- Carries the last axis's drive through the middle of a robot's wrist, from a motor coupling to a mitre gear.
- Datum: the shaft's rear end, 1 mm from the end of the motor's shaft.
- The coupling, bored 19.97 mm and pressed on, covers the first 29 mm. Its bearing takes the thrust of both directions, so the coupling must not slide on the shaft either way.
- A needle bearing for a 20 mm shaft, without an inner ring, runs from 233.5 to 249.5 mm.
- The spiral mitre gear, bored 19.97 mm and pressed on, sits from 251.5 to 268.5 mm. Its teeth push it backward under torque one way, and pull it forward, more weakly, the other way.
- Between them the shaft passes through a tube with a 22 mm bore, which turns on its own.
- Torque 16 N m at peak, reversing; about 5,300 rpm.
- 40 a year.

The needles roll directly on the shaft, so its surface must be hard and round. Bar that is bought hardened and ground to 20 mm already has that. It is sawn to 268.5 mm and keeps one diameter throughout, which clears the tube by 1 mm all round.

At 16 N m the shear stress is only about 10 MPa, so the bearing and the bores set the diameter, not strength.

Each end has a keyseat for a 6 × 6 × 14 key, 3.5 mm deep. Torque at a 10 mm radius gives 1.6 kN on the key, about 80 MPa on its straight flank in the hub.

A plain shaft has no shoulders, so two circlips serve instead. One stops the coupling at 29 mm. The other stands behind the mitre gear at 251.5 mm, just clear of the needles, and takes its backward thrust, about 0.6 kN with the usual 35° spiral. The forward pull, about 0.1 kN, is left to the press fits, which grip with over 1 kN even at 4 µm of interference. The circlips' grooves, 19 mm across, and the end chamfers are ground, since the skin is too hard to turn easily.

The part in CadQuery (millimetres):

```python
"""A6 shaft."""

import cadquery as cq

LEAD_IN = 0.5  # chamfer on spigots, bores and shaft ends
FOREARM = 1200
SMALL_SHAFT = (20, 40)  # diameter, length
SHAFT_D, KEY, KEY_L, KEY_SUNK = 20, (6, 2.5), 14, 3.5  # DIN 6885 A 6 x 6
SHAFT_CIRCLIP = (19, 1.3, 1.2)
FOREARM_FRONT = 660
HOUSING_X = FOREARM_FRONT - FOREARM
CROSS_X = -215.5
A6_SHAFT_REAR = HOUSING_X - 5 + SMALL_SHAFT[1] + 1
COUPLING_L = 60
SMALL_MITRE = (2, 28, 20, 37, 34)  # module, teeth, toe and back from the apex, hub diameter


def relieve(d, length, z=0):
    """Takes a length of a round piece down to a diameter."""
    return cq.Workplane("XY", origin=(0, 0, z)).circle(d / 2 + 1).circle(d / 2).extrude(length)


length = CROSS_X - SMALL_MITRE[2] - A6_SHAFT_REAR
keyseats = (14, length - 9)  # the middles of the keyseats

# where a circlip's face stops a hub, and the side that the circlip lies on
stops = [(COUPLING_L / 2 - 1, 1), (CROSS_X - SMALL_MITRE[3] - A6_SHAFT_REAR, -1)]

shaft = (
    cq.Workplane("XY")
    .circle(SHAFT_D / 2)
    .extrude(length)
    .faces("<Z or >Z")
    .edges()
    .chamfer(LEAD_IN)
)

# round-ended keyseats on the +x side
shaft = shaft.cut(
    cq.Workplane("YZ", origin=(SHAFT_D / 2 - KEY_SUNK, 0, 0))
    .pushPoints([(0, z) for z in keyseats])
    .slot2D(KEY_L, KEY[0], 90)
    .extrude(KEY_SUNK + 1)
)

for z, side in stops:
    shaft = shaft.cut(relieve(*SHAFT_CIRCLIP[:2], min(z, z + side * SHAFT_CIRCLIP[1])))

result = shaft
```
